At the tip of a drone's sampling arm hangs a small submersible pump, and this part fixes it to the arm's tube.

Use the end of the tube's centreline as origin. The tube is carbon, 10 mm outside. The pump is 34 mm in diameter with a flat top, and has two M3 threads, 8 mm deep, 9 mm to either side of its centre, across the tube. The pump's axis passes through the origin and leans 8 degrees from square to the tube, its foot toward the arm.

The pump weighs 42 g. If it snags, the winch can pull on it with about 75 N. The tip is 665 mm from the shoulder, whose motor has only 0.2 N·m in hand, so grams count here. It works under water, and we make three a year.

Mass decides the material. The part has about 11 cm³: at most 12 g in ABS against 30 g in aluminium, and those 18 g would cost the shoulder 0.018 × 9.81 × 0.665 = 0.12 N·m of its 0.2. At three a year it is printed, standing on the face that meets the pump, so that this face comes out flat.

The body is a disc 30 mm across and 18 mm high. A stub, 13.6 mm in diameter, reaches back along the tube, which is bonded 19 mm deep into a 10.2 mm bore. The bore takes up the 8 degrees, so the pump's face stays square to its screws. The tube's end lies 10 mm above that face; the leaning stub's lowest edge stays 0.6 mm clear of the pump's top.

The two M3 screws have 3.4 mm holes with recesses 3 mm deep for their heads. A snag in line with the pump's axis puts 75 / 2 = 38 N on each, about 2.6 MPa under the head. One at the pump's rim prises it about the disc's far edge, and puts up to 75 × (17 + 15) / (15 + 9) = 100 N on one screw, about 6.8 MPa; ABS yields at some 40 MPa.

The model, in FreeCAD:

```python
"""Pump holder. Origin at the end of the tube's centreline, z up along the pump's axis; the pump hangs under it."""

import FreeCAD as App
import Part
from FreeCAD import Vector

M3_HOLE = 3.4
LINK3_D = 10
SOCKET_D = 14
PUMP_LEAN = 8
PUMP_SCREW_X = 9
HOLDER_D = 30
HOLDER_H = 18
HOLDER_DROP = 10
HOLDER_REACH = 19
X = Vector(1, 0, 0)
Z = Vector(0, 0, 1)


def drill(shape, holes):
    """Holes as (mouth, direction, diameter, depth)."""
    for mouth, way, d, depth in holes:
        shape = shape.cut(Part.makeCylinder(d / 2, depth, mouth, way))
    return shape


def drill_down(shape, spots, d, top, depth):
    return drill(shape, [(Vector(x, y, top), Z * -1, d, depth) for x, y in spots])


holder = Part.makeCylinder(HOLDER_D / 2, HOLDER_H, Vector(0, 0, -HOLDER_DROP))
top_edge = max(holder.Edges, key=lambda e: e.CenterOfMass.z)
holder = holder.makeChamfer(2, [top_edge])
way = App.Rotation(Vector(0, 1, 0), -PUMP_LEAN).multVec(X) * -1
socket = Part.makeCylinder(SOCKET_D / 2 - 0.2, HOLDER_REACH, Vector(0, 0, 0), way)
holder = holder.fuse(socket).removeSplitter()
holder = drill(holder, [(way * HOLDER_REACH, way * -1, LINK3_D + 0.2, HOLDER_REACH)])
screws = [(0, s * PUMP_SCREW_X) for s in (1, -1)]
holder = drill_down(holder, screws, M3_HOLE, HOLDER_H - HOLDER_DROP, HOLDER_H)
holder = drill_down(holder, screws, 6, HOLDER_H - HOLDER_DROP, 3)

result = holder
Part.show(result)
```
